Between a robot's forearm drive and its elbow there is a quick joint, closed from outside by a clamp because no driver reaches in from behind. This is the drive's half.

Datum: the drive's output face, z = 0, with z toward the elbow.
- Drive: Ø50 face with a Ø32 pilot 4 mm high, eight M3 on Ø44 and a 2.5 mm dowel at 13°.
- Elbow collar: meets this part at z = 5.65 on a Ø64 face. It has a Ø54 bore for centring, and a 3 mm dowel on Ø44 at 202.5°.
- Clamp: its flanks lean 15° and bear between Ø59.6 and Ø64. It presses the faces with 22 kN and needs free space from z = 1.5 upward.
- A rubber lip, about Ø73, runs against this part at z = 0.
- A trim ring on the clamp, with a Ø80 bore, surrounds this part from z = 0 to 10 and turns with it.

It carries 36 N m of torque and 65 N m of tilt. Make 1,500 a year.

Everything has to fit into less than 9 mm of height, so the sections are thin and I choose 7075-T6 for its strength. It is turned, with a blade cutting the neck and the flank of the V, then drilled.

A 4 mm web bolts to the drive. Above it a Ø50.4 room takes the M3 heads, which reach out to Ø49.5. The room's wall carries on as a pilot, 3 mm high, that enters the collar's bore before the clamp goes on.

The flank behind the Ø64 face leans 15°, so two small clamp screws turn into a large axial force. With 22 kN on the faces, friction holds 22,000 × 0.15 × 0.0295 = 97 N m, nearly three times the torque.

Below the neck a disc of Ø79, 1.3 mm thick, gives the rubber lip a smooth track and still leaves the clamp its space. The second dowel hole fixes the elbow's angle.

CAD program (build123d, mm):

```python
"""Output hub. Here z = 0 lies 5 mm below the brief's datum, so the face on the drive is at z = 5; z points the same way."""

import math
from collections import namedtuple
from types import SimpleNamespace
from build123d import *

RING_R = 42.5
BAND_THICK = 2.5
DOWEL_PLAY = 0.04
DOWEL_LEAD = 0.6
FIT = 0.02  # play on the radius at pilots and bonded seats
SLEEVE_FLANGE = 6
SLEEVE_WALL = 4
OUTPUT_FLANGE = 5
OUTPUT_BOSS_R = 16
HUB_WEB, HUB_DISC, HUB_ROOM_R, HUB_PILOT_R, HUB_PILOT = 4, 1.3, 25.2, 27, 3
NECK_R = 29.5
VEE_R = 32
VEE_ROOT = 2.3
VEE_ANGLE = 15
VEE_Z = 10.65
HUB_DOWEL_ANGLE = 202.5


def drive_size(**sizes):
    """One of the three joint drives. Its frame has z = 0 on the link's seat, and +z toward the output."""
    d = SimpleNamespace(**sizes)
    d.top = SLEEVE_FLANGE + d.ring  # under the heads of the mounting screws
    d.face = SLEEVE_FLANGE + d.length  # the reducer's output face
    d.stack_z = -1 - d.winding  # the stator's shoulder
    d.sleeve_end = d.stack_z - d.stack - d.winding - 3
    d.back = d.sleeve_end - d.bearing[2] - 1  # back of the brake plate
    d.sleeve_r, d.plate_screw_r = d.stator / 2 + SLEEVE_WALL, d.stator / 2 + SLEEVE_WALL / 2
    d.tail_r, d.pilot_r, d.recess_r = d.bearing[0] / 2 - 0.5, d.output / 2 - 1, d.flexspline / 2 + 0.8
    d.notch_r = d.board_r - 2.5  # where the leads pass the board
    d.cam = (d.face - 11, d.face - 5)  # the wave generator lies between these
    d.bolt_angles = [k * 360 / d.bolts for k in range(d.bolts)]
    d.tack_angles = [s * (90 + 180 / d.bolts) for s in (1, -1)]
    d.key_angle = 540 / d.bolts
    d.output_angles = [k * 360 / d.output_bolts for k in range(d.output_bolts)]
    return d


BIG_TAIL = dict(tail="large", bearing=(25, 37, 7), tube=15, shaft_bore=17, flats=22, cam_flats=22, nose=20, hub_teeth=30, circlip=(22.9, 1.2, 3, 4.4), pillar_r=27.5, magnet_r=(15.5, 22),
                board_r=34, dowel=3, dowel_angle=11.25, bolts=12, output_bolts=16, ring=20, lead_hole=5)
SIZE = {
    20: drive_size(outside=90, bolt_r=42, output=70, output_r=31, length=29, flexspline=51, stator=70, stack=13, winding=5, air_gap=51, rotor_bore=40, lead_r=31,
                   brake=56, brake_screw_r=25, **BIG_TAIL),
    17: drive_size(outside=80, bolt_r=37, output=60, output_r=27, length=26.5, flexspline=43, stator=60, stack=10, winding=4.5, air_gap=43, rotor_bore=33, lead_r=26.5,
                   brake=48, brake_screw_r=21, **BIG_TAIL),
    14: drive_size(outside=70, bolt_r=32, output=50, output_r=22, length=23.5, flexspline=35.4, stator=50, stack=8, winding=4, air_gap=35, rotor_bore=26, lead_r=22,
                   tail="small", bearing=(17, 26, 5), tube=12, shaft_bore=12.8, flats=15.2, cam_flats=15.4, nose=15, hub_teeth=20, circlip=(15.2, 1, 2.2, 3.7), brake=39, brake_screw_r=16.5,
                   pillar_r=22.5, magnet_r=(13.5, 19), board_r=28.5, dowel=2.5, dowel_angle=13, bolts=8, output_bolts=8, ring=15.5, lead_hole=4),
}
FLIP = Rot(180, 0, 0)
PITCH = {2: 0.4, 2.5: 0.45, 3: 0.5, 4: 0.7, 5: 0.8, 6: 1, 8: 1.25}
Bore = namedtuple("Bore", "at d depth kind through head sink pitch", defaults=("plain", True, None, 0, 0))


def circle(radius, angles, z=0):
    return [Rot(0, 0, a) * Pos(radius, 0, z) for a in angles]


def chamfered(profile):
    """A profile's corners; a third number at a corner is its chamfer."""
    points = []
    for before, p, after in zip(profile[-1:] + profile[:-1], profile, profile[1:] + profile[:1]):
        toward = lambda q: tuple(p[k] + (q[k] - p[k]) * p[2] / math.dist(p[:2], q[:2]) for k in (0, 1))
        points += [toward(before), toward(after)] if len(p) == 3 else [p]
    return points


def turned(profile):
    """A profile of (radius, z), revolved about z."""
    with BuildPart() as piece:
        with BuildSketch(Plane.XZ):
            with BuildLine():
                Polyline(*chamfered(profile), close=True)
            make_face()
        revolve(axis=Axis.Z)
    return piece.part


def bored(holes):
    """What drills, reamers and taps take away for these holes."""
    cutters = []
    for h in holes:
        r, pitch = h.d / 2, h.pitch or PITCH.get(h.d)
        mouth = [(h.head[0] / 2, 0.2), (h.head[0] / 2, -h.head[1]), (r, -h.head[1])] if h.head else [(h.sink / 2 + 0.2, 0.2), (r, r - h.sink / 2)] if h.sink else [(r, 0.2)]
        less, deeper = (pitch / 2, 2 * pitch) if h.kind == "tap" else (0.1, 0.5)
        run_out = [] if h.through or h.kind == "plain" else [(r - less, -h.depth), (r - less, -h.depth - deeper)]
        side = mouth + [(r, -h.depth)] + run_out
        cutters.append(h.at * turned([(0, 0.2), *side, (0, side[-1][1])]))
    return cutters


def dowel_hole(at, d, depth, through=True):
    return Bore(at, d + DOWEL_PLAY, depth, "ream", through, sink=d + DOWEL_LEAD)


def output_holes(size, face, thick):
    """The reducer's bolt circle and dowel, entered from the face that lies toward it."""
    d = SIZE[size]
    return [Bore(at * FLIP, 3.4, thick) for at in circle(d.output_r, d.output_angles, face)] + [dowel_hole(at * FLIP, d.dowel, thick) for at in circle(d.output_r, [d.dowel_angle], face)]


BAND_BORE_R = RING_R - BAND_THICK


def flank(r, side):
    """A point on the V: side -1 is the hub's flank, 1 the collar's."""
    return r, VEE_Z + side * (VEE_ROOT - (r - NECK_R) * math.tan(math.radians(VEE_ANGLE)))


HUB_FLOOR = OUTPUT_FLANGE + HUB_WEB
OUTPUT_HUB = [(OUTPUT_BOSS_R, OUTPUT_FLANGE, 0.4), (BAND_BORE_R - 0.5, OUTPUT_FLANGE, 0.3), (BAND_BORE_R - 0.5, OUTPUT_FLANGE + HUB_DISC), (NECK_R, OUTPUT_FLANGE + HUB_DISC),  # the seam seal runs on this disc
              flank(NECK_R, -1), flank(VEE_R, -1), (VEE_R, VEE_Z, 0.2), (HUB_PILOT_R - FIT, VEE_Z), (HUB_PILOT_R - FIT, VEE_Z + HUB_PILOT, 0.4), (HUB_ROOM_R, VEE_Z + HUB_PILOT, 0.2),
              (HUB_ROOM_R, HUB_FLOOR), (OUTPUT_BOSS_R, HUB_FLOOR)]


def hub_holes():
    return output_holes(14, OUTPUT_FLANGE, HUB_WEB) + [dowel_hole(at, 3, HUB_WEB) for at in circle(SIZE[14].output_r, [HUB_DOWEL_ANGLE], HUB_FLOOR)]


profile = OUTPUT_HUB
holes = hub_holes()

with BuildPart() as piece:
    add(turned(profile))
    add(bored(holes), mode=Mode.SUBTRACT)

result = piece.part
```
